A drone's frame has two decks 46 mm apart. Just ahead of its tank we need a cross member that holds them apart and also stops the two rear arms when they swing open.

Take x aft and y sideways from the centre line. Both decks have 4.5 mm holes at x = -77, y = ±42. Each arm presses on a rubber pad, 20 mm high and 10 mm wide, whose back must lie in a vertical plane through x = -77, y = ±64.3. Those planes run outward going aft, at 34° to the x axis. Allow 300 N on each pad, square to its plane.

A hose coupling ends at x = -89 and the tank begins at x = -68. Spray mist gets in. We build 800 aircraft a year.

A strip of 10 mm plate, sawn 46 mm wide, fills the height between the decks, so only its ends need shaping. It is sawn from 6061-T6 with both ends mitred to the 34° of the pads, then drilled and tapped in a jig, and anodised.

The 10 mm thickness suits both jobs. Cut at 34°, the end face is 10 / cos 34° = 12.1 mm wide and holds the 10 mm pad with a little to spare. An M4 thread in the edge keeps 3 mm of metal on either side. With its middle at x = -77 the bar spans x = -82 to -72, clear of coupling and tank.

The pads' sideways pushes, 300 × cos 34° = 249 N each, cancel through the bar: 249 N on 460 mm² is under 1 MPa. Their aft parts, 300 × sin 34° = 168 N each, add up to 336 N, which the screws pass to the decks. There are four M4 threads, 9 mm long, two in each edge at y = ±42. That makes 84 N a screw; one tightened to 2 kN holds about 300 N by friction alone, at a coefficient of 0.15.

CAD program (CadQuery, mm):

```python
"""Bulkhead, drawn about its own middle: x = 0 here is x = -77 on the aircraft, and z = 0 is midway between the decks."""

import math
import cadquery as cq

MOTOR_XY = 495  # the motors stand on a square
REAR_SWEEP = 34  # arms off the long axis
REAR_REACH = 657  # hinge to motor
PITCH = {2.5: 0.45, 3: 0.5, 4: 0.7, 5: 0.8, 6: 1, 10: 1.5}  # ISO metric coarse


def tan(degrees):
    return math.tan(math.radians(degrees))


def tapped(body, face, spots, size, length):
    """A tapped hole, drilled three pitches deeper than its thread."""
    drill_d = round(size - PITCH[size], 2)
    depth = round(length + 3 * PITCH[size], 1)
    return (
        body.faces(face)
        .workplane(origin=(0, 0, 0))
        .pushPoints(spots)
        .cboreHole(drill_d, size, length, depth)
    )


FRAME_H = 46
PIVOT_OFFSET, LUG_R = 26, 8  # the pin stands aft of the tube
BAR_T = 10
BULKHEAD_X = -77
BULKHEAD_SCREW = 42

STOP_PAD_SET = 3.2
FLANK = PIVOT_OFFSET + LUG_R
PAD_SEAT = FLANK + STOP_PAD_SET
SWEEP = math.radians(REAR_SWEEP)
REAR_SEAT = (
    MOTOR_XY - REAR_REACH * math.cos(SWEEP) + PAD_SEAT * math.sin(SWEEP),
    MOTOR_XY - REAR_REACH * math.sin(SWEEP) - PAD_SEAT * math.cos(SWEEP),
)
BULKHEAD_HALF = REAR_SEAT[1] + (BULKHEAD_X - REAR_SEAT[0]) * tan(REAR_SWEEP)  # its mitred ends carry the rear knuckles' stop pads
MITRE = BAR_T / 2 * tan(REAR_SWEEP)
BULKHEAD_HOLES = [(0, BULKHEAD_SCREW), (0, -BULKHEAD_SCREW)]

bar = (
    cq.Workplane("XY")
    .workplane(offset=-FRAME_H / 2)
    .polyline([
        (-BAR_T / 2, BULKHEAD_HALF - MITRE),
        (BAR_T / 2, BULKHEAD_HALF + MITRE),
        (BAR_T / 2, -BULKHEAD_HALF - MITRE),
        (-BAR_T / 2, -BULKHEAD_HALF + MITRE),
    ])
    .close()
    .extrude(FRAME_H)
)

# M4 from below and from above, for the screws of both plates.
for face in ("<Z", ">Z"):
    bar = tapped(bar, face, BULKHEAD_HOLES, 4, 9)

result = bar
```
